Closes the battery bay under a child's plush toy. Sizes run rearward from the screw's axis and upward from the seat face.

- The recess is 2 mm deep and runs from −4.4 to 70.9 mm. It is 51.2 mm wide, narrowing to about 39 mm at both ends.
- At the rear, a window 16.4 mm wide, from 65.7 to 70.5 mm, passes through a ledge 1.5 mm thick.
- Three AA cells lie lengthwise in a bay from 6 to 64 mm. They are up to 14.5 mm across, at 15 mm pitch, with axes 7.4 mm up.
- The screw is M3 by 10, with a 2.2 mm waist and thread on its last 3.5 mm. Its insert lies 4 to 8 mm up.
- A tool must be needed to open it, and the loosened screw must stay with the door.
- It must hold three 23 g cells in a 0.8 m drop.
- 100,000 a year.

One screw in front and a hook behind hold the door, so the owner undoes a single fastener. The plate is 2 mm thick, flush with its recess, with 0.25 mm of play at the sides, so a fingernail finds no edge.

Falling cells would bow a flat plate, so it has four ribs. Two, 4 mm high, rise in the hollows between the cells, and two of 3.2 mm run beside the outer ones. They use room that round cells leave free.

The hook is 16 mm wide and reaches about 2.4 mm over the ledge. Its lip stands beyond the end of the plate, with nothing below it, so a straight-pull mould forms it without a slide.

The screw's hole is drilled and tapped M3 after moulding. Once the thread has been run through, the waist turns freely and the screw can't fall out. ABS is tough enough for the drop and moulds flat.

The part in FreeCAD (millimetres):

```python
"""Battery door. Four ribs stiffen it between and beside the cells. Its hole is tapped, so that the waisted screw, once run through, stays in the door.

x runs rearward and z upward; the screw's axis stands at x = 15, y = 0, and the seat face lies at z = 36.
"""

import math

import FreeCAD as App
import Part
from FreeCAD import Vector

HEM_Z = 37.5
DRAFT = 0.6
PLAY = 0.25
BAY_X = (21, 79)
BAY_Y = 22.6
BOX_WALL = 1.6
FLANGE_Z = 36
FLANGE_W = 3
BLOCK_X = (-10, 90)
BLOCK_Y = (5, 12.5)
CELL_PITCH = 15
DOOR_T, DOOR_X, DOOR_SCREW_X, DOOR_RIM, DOOR_RIB_X, HOOK_X, HOOK_W, HOOK_T, HOOK_LIP = 2, 10.8, 15, 1.6, (25, 75), 85.4, 16, 1.8, 2.5
DOOR_SCREW_D = 3


def between(x=(-300, 300), y=(-300, 300), z=(-300, 300)):
    """The block between these bounds."""
    (x0, x1), (y0, y1), (z0, z1) = sorted(x), sorted(y), sorted(z)
    return Part.makeBox(x1 - x0, y1 - y0, z1 - z0, Vector(x0, y0, z0))


def rod(d, z0, z1, at=(0, 0)):
    return Part.makeCylinder(d / 2, abs(z1 - z0), Vector(*at, min(z0, z1)))


def patch(x, y, z, radius=0.3, inset=0):
    """A rectangle with round corners, drawn in by the inset."""
    (x0, x1), (y0, y1) = x, y
    centres = [(x1 - radius, y0 + radius), (x1 - radius, y1 - radius), (x0 + radius, y1 - radius), (x0 + radius, y0 + radius)]
    arcs = [
        Part.makeCircle(radius - inset, Vector(cx, cy, z), Vector(0, 0, 1), start, start + 90)
        for (cx, cy), start in zip(centres, (270, 0, 90, 180))
    ]
    edges = []
    for arc, following in zip(arcs, arcs[1:] + arcs[:1]):
        edges += [arc, Part.makeLine(arc.Vertexes[-1].Point, following.Vertexes[0].Point)]
    return Part.Wire(edges)


def drafted(x, y, z0, z1, draft=DRAFT):
    """The patch drawn from z0 to z1, and narrower there by the draft."""
    inset = abs(z1 - z0) * math.tan(math.radians(draft))
    return Part.makeLoft([patch(x, y, z0), patch(x, y, z1, inset=inset)], True, True)


def door_plate():
    """The plate within the line of the hem round the battery box."""
    side = BAY_Y + BOX_WALL
    grow = FLANGE_W - DOOR_RIM - PLAY
    z = FLANGE_Z - DOOR_T
    half = [(BLOCK_X[0], BLOCK_Y[0]), (BAY_X[0] - 1, side), (BAY_X[1] + 1, side), (BLOCK_X[1], BLOCK_Y[1])]
    points = [Vector(x, y, z) for x, y in [*((x, -y) for x, y in half), *half[::-1]]]
    outline = Part.Face(Part.makePolygon(points + points[:1])).makeOffset2D(grow, 2)
    plate = outline.extrude(Vector(0, 0, DOOR_T)).common(between(x=(DOOR_X, HOOK_X)))
    # the four upright edges at the ends of the long sides
    corners = [
        e for e in plate.Edges
        if abs(e.CenterOfMass.y) > side and abs(e.CenterOfMass.z - (z + DOOR_T / 2)) < 0.01
    ]
    return plate.makeFillet(4 + grow, corners)


tapped = True

parts = []
for side in (1, -1):
    for y, wide, high in ((CELL_PITCH / 2, 1.6, 4), (BAY_Y - 0.9, 1.2, 3.2)):
        parts.append(drafted(DOOR_RIB_X, (side * y - wide / 2, side * y + wide / 2), FLANGE_Z, FLANGE_Z + high))
parts.append(between((HOOK_X - HOOK_T, HOOK_X), (-HOOK_W / 2, HOOK_W / 2), (FLANGE_Z, HEM_Z + HOOK_T)))
parts.append(between((HOOK_X, HOOK_X + HOOK_LIP), (-HOOK_W / 2, HOOK_W / 2), (HEM_Z + 0.1, HEM_Z + HOOK_T)))
door = door_plate().multiFuse(parts)
if tapped:
    door = door.cut(rod(DOOR_SCREW_D, FLANGE_Z - DOOR_T, FLANGE_Z, (DOOR_SCREW_X, 0)))

result = door.removeSplitter()
Part.show(result)
```
